- The clear, bulging eye of a toy animal, with a black pupil behind it that must stay in place.
- Datum: the centre of the eyeball, depth measured back into the head.
- Socket: a round bore, 12.4 mm across, from 1.1 mm to 3.4 mm deep, ending on a ledge whose opening is 8.4 mm across.
- Pupil: a loose black dome, 9.8 mm across, with a short skirt that stands on the same ledge.
- A child fits it by hand, without glue; it should not come out in play.
- It is poked and dropped, indoors.
- 120,000 a year.

Clear, and squeezed for life in its socket: that points to polycarbonate, which stands a press fit better than brittle clear plastics. It is injection moulded, with a polished cavity for the dome.

The outside is a half ball of 6.2 mm radius, as wide as the bore. The inside is 10 mm across, 0.2 over the pupil, which leaves an even wall of 1.2 mm and little distortion. The skirt reaches the ledge at 3.4 mm, so the eye and the ledge shut the pupil in and no other fastening is needed.

The grip comes from 24 small crush ribs round the skirt, 0.09 mm over the bore in diameter. They give way a little as the eye goes in, so the fit tolerates moulding scatter. Their last 0.3 mm is slimmer, to start the eye straight. Once in, the eye still stands out to its full width, with 1.1 mm of upright side in front of the bore, where fingernails can get hold of it. Only the ribs keep it in, and their taper brings the 0.09 mm down to 0.05 mm where the slimmer end begins. That hold is not yet proven: pull eyes out of the first mouldings, some of them weeks after fitting, as squeezed plastic slackens. An eye that comes out is small enough for a young child to choke on.

The model, in build123d:

```python
"""Eye."""

import math
from build123d import *

def polar(length, angle, start=(0, 0)):
    return start[0] + length * math.cos(math.radians(angle)), start[1] + length * math.sin(math.radians(angle))


DRAFT, FINE = 0.7, 0.55  # degrees; FINE on posts, pegs and their holes
CRUSH = 0.09
PLAY = 0.2
EYE_D = 12.4
PUPIL_D = 9.8
EYE_SEAT = 3.4
EGG = [(0.8, 0.1, -0.1, 7.1, 7.1), (1.6, 0.6, -0.7, 8.3, 8.4), (3.4, 1.2, -1.5, 9.2, 9.6), (6, 1.4, -2, 9, 9.9), (9, 1.5, -2.3, 7.9, 9.4), (12, 1.5, -2.4, 5.7, 8), (13.9, 1.5, -2.4, 3, 6.2),
       (14.4, 1.5, -2.4, 1.4, 4.8)]  # eye socket: behind the eye's centre, toward the cheek, up, half width, half height


def peg(root, tip, d, draft=DRAFT):
    """A round boss, peg or core pin, d across at its tip and wider toward its root."""
    run = Vector(tip) - Vector(root)
    at = Plane(Vector(root), z_dir=run)
    return Solid.make_cone(d / 2 + run.length * math.tan(math.radians(draft)), d / 2, run.length, at) if draft else Solid.make_cylinder(d / 2, run.length, at)


def ribbed(root, tip, d, draft=0, count=8):
    """A peg with crush ribs and a lead-in, for a hole that is d across at its root."""
    run = Vector(tip) - Vector(root)
    at, sections = Plane(Vector(root), z_dir=run), []
    for along, less in ((0, 0), (run.length - 0.3, 0), (run.length, 0.15)):
        r = (d + CRUSH) / 2 - along * math.tan(math.radians(draft)) - less
        sections.append(outline([polar(r - 0.16 * (k % 2), 180 * k / count) for k in range(2 * count)], at.offset(along)))
    return Solid.make_loft(sections, ruled=True)


def outline(points, plane, corner=0):
    wire = Wire.make_polygon([(*p, 0) for p in points])
    return plane * (Face(wire).fillet_2d(corner, wire.vertices()).outer_wire() if corner else wire)


def dome(outer, inner):
    """A half ball about the origin, on a skirt that reaches the seat at +z."""
    with BuildPart() as part:
        with BuildSketch(Plane.XZ):
            with BuildLine():
                ThreePointArc((0, -outer), polar(outer, -45), (outer, 0))
                Polyline((outer, 0), (outer, EYE_SEAT - 0.3), (outer - 0.2, EYE_SEAT), (inner + 0.2, EYE_SEAT), (inner, EYE_SEAT - 0.4), (inner, 0))
                ThreePointArc((inner, 0), polar(inner, -45), (0, -inner))
                Line((0, -inner), (0, -outer))
            make_face()
        revolve(axis=Axis.Z)
    return part.part


step = EGG[0][0] + 0.3
with BuildPart() as eye:
    add(ribbed((0, 0, step), (0, 0, EYE_SEAT), EYE_D, FINE, count=24))
    add(dome(EYE_D / 2, (PUPIL_D + PLAY) / 2).split(Plane.XY.offset(step), Keep.BOTTOM))
    add(peg((0, 0, EYE_SEAT), (0, 0, 0), PUPIL_D + PLAY), mode=Mode.SUBTRACT)

result = eye.part
```
